We need the back half of a companion robot's body, 1,000 a year. Datum: the floor under its middle, x ahead, z up.

- **Front half:** meets it at x = 0, half-width 184 mm at z 178 and 167 at z 304, hollowed there to a 177 mm radius about y ±296, z 391. Its lip enters 2.6 mm. Its six M4 threads face back at x 28: y ±113, z 459; ±160, 243; ±162, 146.
- **Arms:** 50 mm drums turn about y at x 0, z 418.
- **Collar:** fills the top, back to x -100 and out to y ±102.
- **Battery:** rear corners at x -118, y ±49, up to z 193.
- **Range sensors:** look back at z 154, y ±62, below this part.
- **Base:** its rim runs close below this part, at y ±175, z 103 beside the seam, and rises to z 155 at x -158.
- **Stop button:** at x -102, y 45, z 428, facing back; 16 mm thread, 30 mm head, panel 3.5 mm at most.
- **Service plate:** 108 × 48 mm at z 240, screws 97 × 37 apart, switch and jack behind.

The electronics shed 20 W. The part comes off for service.

At 1,000 a year a deep shell with bosses suits injection moulding in ABS, 3 mm thick and pulled straight back. The openings for collar, arms and lower edge all run out at the seam, so the core fills them without slides. Their edges lean by 4°, and 8° at the arms, so that steel shuts on a slope.

Six screws go in from behind through 8 mm wells and bear on 3 mm floors close to the front half's threads, so short screws do. The lower edge rises to the back and leaves the range sensors their view.

The button needs a flat panel on a curved back, so it sits in a dish 36 mm across at the floor, flared by 30° for fingers. The service plate lies in a recess with an 86 × 32 mm window for switch and jack. Five slots, about 71 × 4 mm where they pass the wall, let warm air out high up. Inside corners between walls are rounded to 1.5 mm; those at the screw bosses stay lean, so the skin does not sink.

The model, in CadQuery:

```python
"""Torso rear."""

import math
import cadquery as cq

TORSO_ROWS = [  # height; reach to the front, back and side; power; rise to the front and back
    (95, 148, 150, 173, 2.15, 0, 0),
    (125, 158, 158, 182, 2.15, 0, 0),
    (175, 170, 164, 185, 2.1, 0, 0),
    (240, 172, 159, 179, 2.1, 0, 0),
    (305, 165, 148, 167, 2.1, 0, 0),
    (365, 156, 136, 155, 2.1, -4, -4),
    (415, 149, 126, 143, 2.1, -12, -12),
    (450, 144, 120, 134, 2.15, -19, -19),
    (473, 140, 116, 127, 2.2, -23, -23),
    (487, 137, 113, 122, 2.25, -24, -24),
    (496, 130, 108, 114, 2.3, -24, -24),
    (499, 119, 98, 101, 2.4, -22, -22),
    (501, 100, 82, 84, 2.4, -16, -16),
    (503, 75, 62, 62, 2.2, -8, -8),
    (505, 40, 35, 35, 2, 0, 0),
]
COLLAR_SIZE, COLLAR_POWER = (122, 100, 102), 2.35
WALL = 3
SEAM = 0.3  # gap that shows between two shells
DRAFT = math.tan(math.radians(1))
SHUT_OFF = 4  # degrees by which an opening's edge leans where it runs out at a shell's seam, so that the mould's halves shut on a slope
COVE = WALL / 2
HEM_Z, HEM_REACH, HEM_RISE_BACK = 108, 156, 52
HEM_DROP = 0.6  # the hem runs out straight to the seam and ends so much lower, which gives it that slope


def level(rows, at):
    """The row at a place between 0 and len(rows) - 1, faired by a cubic B-spline."""
    beyond = lambda a, b: [2 * p - q for p, q in zip(a, b)]
    padded = [beyond(rows[0], rows[1]), *rows, beyond(rows[-1], rows[-2])]
    k = min(max(math.floor(at), 0), len(rows) - 2)
    t = at - k
    weights = ((1 - t) ** 3, 3 * t**3 - 6 * t * t + 4, -3 * t**3 + 3 * t * t + 3 * t + 1, t**3)
    return [sum(w * v for w, v in zip(weights, column)) / 6 for column in zip(*padded[k:k + 4])]


def spot(row, angle):
    """The point of a row at an angle from straight ahead."""
    z, front, back, side, n, rise_front, rise_back = row
    c, s = math.cos(math.radians(angle)), math.sin(math.radians(angle))
    reach, rise = (front, rise_front) if c > 0 else (back, rise_back)
    r = (abs(c / reach) ** n + abs(s / side) ** n) ** (-1 / n)
    return cq.Vector(r * c, r * s, z + rise * (r * c / reach) ** 2)


def under(rows, at, angle, depth):
    """The point that lies a depth under the skin, square to it."""
    around = spot(level(rows, at), angle + 0.1) - spot(level(rows, at), angle - 0.1)
    upward = spot(level(rows, at + 0.01), angle) - spot(level(rows, at - 0.01), angle)
    return spot(level(rows, at), angle) - around.cross(upward).normalized() * depth


def skin(depth=0.0):
    """The solid inside the torso's skin, or inside a face that lies a depth under it."""
    count = 24  # points round a section
    steps, sections = 3 * (len(TORSO_ROWS) - 1), []
    for i in range(steps + 1):
        points = [under(TORSO_ROWS, i / 3, 360 * k / count, depth) for k in range(count)]
        if i in (0, steps):
            z = sum(p.z for p in points) / count
            points = [cq.Vector(p.x, p.y, z) for p in points]
        edge = cq.Edge.makeSpline(points, periodic=True, parameters=list(range(count + 1)))
        sections.append(cq.Wire.assembleEdges([edge]))
    return cq.Workplane(obj=cq.Solid.makeLoft(sections))


def slab(x0, x1):
    """All the room between two planes across the robot."""
    return cq.Workplane("XY", origin=(x0, -400, -50)).box(x1 - x0, 800, 950, centered=False)


BEHIND = (-1, 0, 0)
LEFT = (0, 1, 0)


def peg(at, d, length, slope=DRAFT / 1.6):
    """A round boss or cored hole: d across where it starts, and opening by its draft on the way back."""
    return cq.Workplane(obj=cq.Solid.makeCone(d / 2, d / 2 + slope * length, length, cq.Vector(*at), cq.Vector(*BEHIND)))


def taper(at, w, h, length, slope=DRAFT, r=0):
    """A rib or pocket: w by h where it starts, w lying across, and opening by its draft on the way back."""
    ends = []
    for s in (0, length):
        end = cq.Sketch().rect(w + 2 * slope * s, h + 2 * slope * s)
        if r:
            end = end.vertices().fillet(r + slope * s)
        ends.append(end.moved(cq.Location(cq.Vector(0, 0, s))))
    return cq.Workplane(cq.Plane(at, LEFT, BEHIND)).placeSketch(*ends).loft(ruled=True)


def polar(r, angle):
    return r * math.cos(math.radians(angle)), r * math.sin(math.radians(angle))


def pairs(*points):
    """Points (y, z) and their twins on the other side of the robot."""
    return [(side * y, z) for y, z in points for side in (1, -1)]


def corners(w, h):
    return [(i * w / 2, k * h / 2) for i in (1, -1) for k in (1, -1)]


CLEAR_M4 = 4.5
PILOT = 2.3
PILOT_BOSS = 6.2
WELL_D, WELL_BOSS, WELL_FLOOR = 8, 12, 3  # screw wells of the rear shells
SHOULDER_Z, SHOULDER_HOLE = 418, 60
SCOOP_Y, SCOOP_Z, SCOOP_R = 296, 391, 177
TORSO_WELLS, TORSO_JOINT_X = pairs((113, 459), (160, 243), (162, 146)), 28
LAP = 2.6  # the front shells' lip reaches so far into the rear ones
SERVICE_X, SERVICE_Z, SERVICE_PLATE, SERVICE_WINDOW = -128, 240, (108, 48), (86, 32)
SERVICE_SCREWS = corners(97, 37)
STOP_AT, STOP_DISH, STOP_FLARE = (-102, 45, 428), 36, math.tan(math.radians(30))  # behind the left shoulder; the button's head stands out past the skin
VENTS, VENT = range(340, 381, 10), (70, 3)
COLLAR_Z = 466
STOP_D = 16  # threaded body in the hole
BEYOND = 2 * LAP  # openings are cut so far past the seam


def under_hem():
    """All that lies under the torso's lower edge, which rises to the back."""
    far = 1.5 * HEM_REACH
    rise = 2.25 * HEM_RISE_BACK
    start, bend, end = cq.Vector(0, HEM_Z), cq.Vector(-far / 2, HEM_Z + 1), cq.Vector(-far, HEM_Z + rise)
    t = math.sqrt(HEM_DROP / (rise - 2))  # where the straight run touches the curve
    before, after = start + (bend - start) * t, bend + (end - bend) * t
    touch = before + (after - before) * t
    return (
        cq.Workplane("XZ", origin=(0, far, 0))
        .moveTo(0, HEM_Z - HEM_DROP)
        .lineTo(touch.x, touch.y)
        .bezier([after, end], includeCurrent=True)
        .lineTo(-far, 0)
        .lineTo(BEYOND, 0)
        .lineTo(BEYOND, HEM_Z - HEM_DROP)
        .close()
        .extrude(2 * far)
    )


def collar_opening():
    """The room for the collar, whose sides spread toward the seam."""
    row = (COLLAR_Z - 1, *(size + 1 for size in COLLAR_SIZE), COLLAR_POWER, 0, 0)
    points = [spot(row, angle) for angle in range(260, 95, -5)]
    left = points[-1]
    half = left.y + (BEYOND - left.x) * math.tan(math.radians(SHUT_OFF))
    return (
        cq.Workplane("XY", origin=(0, 0, COLLAR_Z - 1))
        .spline([(p.x, p.y) for p in points])
        .lineTo(BEYOND, half)
        .lineTo(BEYOND, -half)
        .close()
        .extrude(60)
    )


def shoulder_holes():
    """A round end in the shell's edge, whose sides spread toward the seam."""
    lean = 2 * SHUT_OFF  # the scoop's own slope takes half of this lean
    r = SHOULDER_HOLE / 2
    x, y = polar(r, 90 - lean)
    half = y + (x + BEYOND) * math.tan(math.radians(lean))
    return (
        cq.Workplane("XZ", origin=(0, 200, SHOULDER_Z))
        .moveTo(-x, -y)
        .threePointArc((-r, 0), (-x, y))
        .lineTo(BEYOND, half)
        .lineTo(BEYOND, -half)
        .close()
        .extrude(400)
    )


def torso_form(depth=0.0):
    """The torso with a scoop under each flipper, for the rear shell."""
    start = 20
    form = skin(depth).intersect(slab(-400, start / 2))
    for y, z in pairs((SCOOP_Y, SCOOP_Z)):
        form = form.cut(peg((start, y, z), 2 * (SCOOP_R + depth - start * DRAFT), 220, DRAFT))
    return form


def lining_corners(shell):
    """The inside corners between the shell's walls. Those of its bosses stay lean, so that the skin does not sink over them."""
    bare = cq.Vertex.makeVertex(*under(TORSO_ROWS, 2, 180, WALL).toTuple())  # a place at which the inside of the back is bare
    faces, solid = shell.faces().vals(), shell.solids().val()
    lining = min(faces, key=lambda face: face.distance(bare))
    own, found = lining.Edges(), []
    for other in faces:
        if other.isSame(lining):
            continue
        for edge in other.Edges():
            if not any(edge.isSame(e) for e in own):
                continue
            middle = edge.positionAt(0.5)
            if any(math.dist(well, (middle.y, middle.z)) < 20 for well in TORSO_WELLS):
                continue
            a, b = lining.normalAt(middle), other.normalAt(middle)
            # just behind the other face there is material only if that face rises from the lining
            if a.cross(b).Length > 0.2 and solid.isInside(middle + (a - b) * 0.1):
                found.append(edge)
    return found


def recess(grow):
    w, h = (size + 2 * (COVE + grow) for size in SERVICE_PLATE)
    pocket = taper((SERVICE_X + grow, 0, SERVICE_Z), w, h, 50, 5 * DRAFT, 6 + grow)
    return pocket.faces(">X").edges().fillet(COVE + grow)


def dish(grow):
    x, y, z = STOP_AT
    return peg((x + grow, y, z), STOP_DISH + grow, 30, STOP_FLARE).faces(">X").edges().fillet(COVE + grow)


# bosses, and the walls behind dish and recess
inside = dish(WALL).union(recess(WALL))
for y, z in TORSO_WELLS:
    inside = inside.union(peg((TORSO_JOINT_X, y, z), WELL_BOSS, 120))
    # the rib that ties a long boss to the wall beside it
    inside = inside.union(taper((-LAP - 3, y + math.copysign(30, y), z), 60, 1.1, 110, DRAFT / 1.8))
for y, z in SERVICE_SCREWS:
    inside = inside.union(peg((SERVICE_X + 9, y, SERVICE_Z + z), PILOT_BOSS, 8))
inside = inside.intersect(torso_form(WALL / 2).union(slab(0, TORSO_JOINT_X + 1)))

# the shell, with its half of the lap seam
shell = (
    torso_form()
    .cut(torso_form(WALL))
    .cut(slab(0, 400))
    .cut(slab(-LAP - SEAM, 1).intersect(torso_form(WALL / 2 - 0.1)))
    .cut(under_hem())
    .cut(collar_opening())
    .cut(shoulder_holes())
    .union(inside)
)

# screws go in from behind and bear WELL_FLOOR behind the joint
for y, z in TORSO_WELLS:
    shell = shell.cut(peg((TORSO_JOINT_X - WELL_FLOOR, y, z), WELL_D, 160))
shell = shell.cut(
    cq.Workplane("YZ", origin=(TORSO_JOINT_X + 1, 0, 0))
    .pushPoints(TORSO_WELLS)
    .circle(CLEAR_M4 / 2)
    .extrude(-(WELL_FLOOR + 2))
)

# seat of the stop button
shell = shell.cut(dish(0))
shell = shell.cut(cq.Workplane("YZ", origin=STOP_AT).circle((STOP_D + 0.2) / 2).extrude(WALL))

# service recess
shell = shell.cut(recess(0))
shell = shell.cut(taper((SERVICE_X + 4, 0, SERVICE_Z), *SERVICE_WINDOW, 6, 3 * DRAFT, 4))
shell = shell.cut(
    cq.Workplane("YZ", origin=(SERVICE_X + 9, 0, SERVICE_Z))
    .pushPoints(SERVICE_SCREWS)
    .circle(PILOT / 2)
    .extrude(-10)
)

for z in VENTS:
    shell = shell.cut(taper((-110, 0, z), *VENT, 50, DRAFT, 1))

result = shell.newObject(lining_corners(shell)).fillet(COVE)  # round scoops, dish and recess
```
